- The floor of a robot cart: it joins the cabinet frame to the wheeled plinth and helps to keep the cart from tipping.
- Datum: the middle of the cart. The plinth below is a ring of closed tubes, 980 x 1,120 mm outside and 100 mm wide, welded on from underneath.
- Four posts are held by three M12 bolts each, at (363.5, 528), (363.5, 446) and (445.5, 446) mm and their mirror images. Several lie over the tubes, where no nut can be reached.
- A controller takes four M6 screws at ±220, ±90 mm round (−50, −330).
- Two sensor cables rise from below near (0, 120). Cable clips need M4 threads, two above and two below.
- A braked stop tips with 1,950 N m about feet 409 mm from the middle. The rest of the cell, with a 20 kg case, weighs 518 kg; hold 1.4 times that moment.
- 300 a year.

The tipping sum sets the thickness. Holding 1.4 x 1,950 = 2,730 N m at 0.409 m takes about 680 kg, so the floor must bring some 162 kg. At 980 x 1,120 mm, 20 mm of S235 weighs 172 kg and puts it low. Separate ballast would need its own fastenings.

The same thickness solves the bolting. Nuts cannot be reached over the closed tubes, so all twelve M12 holes are tapped through the plate, with 20 mm of thread.

The outline and a 30 mm hole for the sensor cables are laser cut. The controller's four M6 threads are blind, 12 mm deep. The M4 threads for the clips are 9 mm deep, two from above and two from below, so the plate is tapped from both sides. It is powder coated after the plinth is welded to it.

The model, in CadQuery:

```python
"""Floor plate."""

import cadquery as cq

# pitch, core
METRIC = {
    3: (0.5, 2.5),
    4: (0.7, 3.3),
    5: (0.8, 4.2),
    6: (1, 5),
    8: (1.25, 6.8),
    12: (1.75, 10.2),
    16: (2, 14),
}
CART_WIDE = 940
DECK_TOP = 845
CART_DEEP = 1100
PLINTH_WIDE, PLINTH_TOP = 980, 160
FLOOR_T = 20
PLINTH_DEEP = CART_DEEP + 20
FRAME_TUBE = (80, 80, 5)
SKIN_T = 2
RETURN_GAP = 2.5  # between a cabinet panel's folded edge and the post beside it: the welded frame holds 3 on its width, and both are coated
POST_AT = (CART_WIDE / 2 - SKIN_T - RETURN_GAP - FRAME_TUBE[0] / 2, CART_DEEP / 2 - SKIN_T - FRAME_TUBE[0] / 2)
SHOE_HOLES = [(-62, 20), (-62, -62), (20, -62)]
FLOOR_HOLE, FLOOR_HOLE_AT = 30, (0, 120)  # for the pallet sensors' cables
CONTROLLER_AT = (-50, -330)
CONTROLLER_SCREW = (220, 90)
TIES_AT = {"left sensor": (-230, -40, PLINTH_TOP - FLOOR_T, 40), "right sensor": (260, -150, PLINTH_TOP - FLOOR_T, 125),
           "cord rear": (302, 280, PLINTH_TOP, -90), "cord front": (302, 40, PLINTH_TOP, -90), "tablet": (240, 110, DECK_TOP, 100)}


def corners(x, y):
    return [(x, y), (-x, y), (-x, -y), (x, -y)]


def blind_taps(plane, d, spots, depth):
    """Cutters for blind tapped holes that go down from the plane."""
    pitch, core_d = METRIC[d]
    r, core = d / 2, core_d / 2
    deep = depth + 3 * pitch  # how far the drill's full diameter goes: past the thread
    tool = (
        cq.Workplane("XZ")
        .polyline([(0, 0), (r, 0), (r, -depth), (core, -depth), (core, -deep), (0, -deep - 0.6 * core)])
        .close()
        .revolve(360, (0, 0), (0, 1))
        .val()
    )
    return cq.Workplane(plane).pushPoints(spots).eachpoint(lambda place: tool.moved(place), True)


TOP = cq.Plane((0, 0, FLOOR_T), (1, 0, 0), (0, 0, 1))
REAR = cq.Plane((0, 0, 0), (1, 0, 0), (0, 0, -1))


def spots_of(place, spots):
    return [(place * cq.Location(cq.Vector(x, y, 0))).toTuple()[0][:2] for x, y in spots]


CONTROLLER_SCREWS = corners(*CONTROLLER_SCREW)
POSTS = [cq.Location(cq.Vector(x, y, 0), cq.Vector(0, 0, 1), 90 * k) for k, (x, y) in enumerate(corners(*POST_AT))]
CONTROLLER_PLACE = cq.Location(cq.Vector(*CONTROLLER_AT, 0))

floor = (
    cq.Workplane("XY")
    .box(PLINTH_WIDE, PLINTH_DEEP, FLOOR_T, centered=(True, True, False))
    .edges("|Z")
    .fillet(3)
    .faces(">Z")
    .workplane(origin=(0, 0, FLOOR_T))
    .pushPoints([FLOOR_HOLE_AT])
    .hole(FLOOR_HOLE)
    .faces(">Z")
    .workplane(origin=(0, 0, FLOOR_T))
    .pushPoints([spot for post in POSTS for spot in spots_of(post, SHOE_HOLES)])
    .hole(12)
    .cut(blind_taps(TOP, 6, spots_of(CONTROLLER_PLACE, CONTROLLER_SCREWS), 12))
    .cut(blind_taps(TOP, 4, [at[:2] for at in TIES_AT.values() if at[2] == PLINTH_TOP], 9))
    .cut(blind_taps(REAR, 4, [(x, -y) for x, y, z, _ in TIES_AT.values() if z < PLINTH_TOP], 9))
)

result = floor
```
